The top of a laboratory robot's column needs a lid that keeps splashes out of the lift drive. Datum: the tops of two M3 posts that carry it, at x 0 and -50, y 0; x points to the front. Sizes in mm.

- The column's sheet cover ends at z -24.5. Outside it measures 150 in y and -94.5 to 52 in x, with 32 x 32 cut off the front corners. The lid must lap over it all round without touching.
- The cover is open at the back from y -44 to 44. A plate on the column's back closes it there, stands 1.5 further out and ends at z -30. The lid stays above it.
- An end plate lies inside, up to z -10 and 3 within the cover's outline.
- Wiped with 70% ethanol; liquid should run off outward.
- No single tool may cost more than 8,000 euros.
- 150 are needed a year.

This is a shallow shell made 150 times a year, so I thermoform it from ABS over a one-sided tool, which suits the cost limit better than a closed mould. The skin is 2 mm.

The shell is 31 mm high. Its rim comes down to 29 mm below the posts' tops, which laps the column's cover by 4.5 mm and stays 1 mm above the back plate. Inside, it clears the cover by 1.0 to 1.3 mm all round, so it hangs on its posts alone.

At the back, where the cover is open over 88 mm, the lid can't keep splashes out alone: the rim has no cover to lap there, and the 1 mm between it and the back plate leads straight into the column. So I ask the back plate's designer for a strip 87 mm wide, 20 mm high and 1.5 mm thick, glued to the plate's inner face within that opening and reaching up to z -24.5. The strip lies flush with the cover's outside, so the lid clears it by the same 1.0 to 1.3 mm and laps it by 4.5 mm too.

The sides have 3° of draft, so the shell comes off the tool. Upright corners are rounded 6 mm and the upper edge 4.5 mm, because a sharp corner would draw the sheet thin.

The roof is part of a sphere of 500 mm radius and falls toward the edges, so liquid runs off outside the column. Its middle is flat over about 77 mm. There the two posts, 50 mm apart, bear squarely, and their M3 screws pass 3.4 mm holes drilled after forming.

CAD program (CadQuery, mm):

```python
"""Cap."""

from math import radians, tan
import cadquery as cq

SIDES = (-1, 1)

CLEAR = {2: 2.4, 2.5: 2.9, 3: 3.4, 4: 4.5, 5: 5.5, 6: 6.6, 8: 9}
FRONT = 52
BACK = -94.5
COLUMN_W = 150
FACET = 32
CAP_H = 31
CAP_T = 2
CAP_CROWN_R = 500
CAP_X = -25
CAP_SCREWS = [(CAP_X + s * 25, 0) for s in SIDES]


def column_corners(inset=0):
    x, y, facet = FRONT - inset, COLUMN_W / 2 - inset, FACET - inset * (1 - tan(radians(22.5)))
    return [(a, s * b) for s in SIDES for a, b in ((BACK + inset, y), (x - facet, y), (x, y - facet))[::-s]]


def cap_body(wall=0):
    corners = column_corners(wall - CAP_T - 1.6)
    plan = cq.Sketch().polygon(corners + corners[:1]).vertices().fillet(6 - wall)
    crown = cq.Workplane(
        cq.Plane(origin=(CAP_X, 0, CAP_T + 1.5 - CAP_CROWN_R), xDir=(0, 0, -1), normal=(0, -1, 0))
    ).sphere(CAP_CROWN_R - wall)
    return (
        cq.Workplane("XY", origin=(0, 0, CAP_T - CAP_H - 6))
        .placeSketch(plan)
        .extrude(CAP_H + 6 - wall, taper=3)
        .intersect(crown)
        # the crown's outer edges, without the circle round the flat top
        .faces("%SPHERE")
        .edges("not >Z")
        .fillet(4.5 - wall)
    )


cap = (
    cap_body()
    .copyWorkplane(cq.Workplane("XY", origin=(0, 0, CAP_T - CAP_H)))
    .split(keepTop=True)
    .cut(cap_body(CAP_T))
    .copyWorkplane(cq.Workplane("XY", origin=(0, 0, CAP_T)))
    .pushPoints(CAP_SCREWS)
    .hole(CLEAR[3])
)

result = cap
```
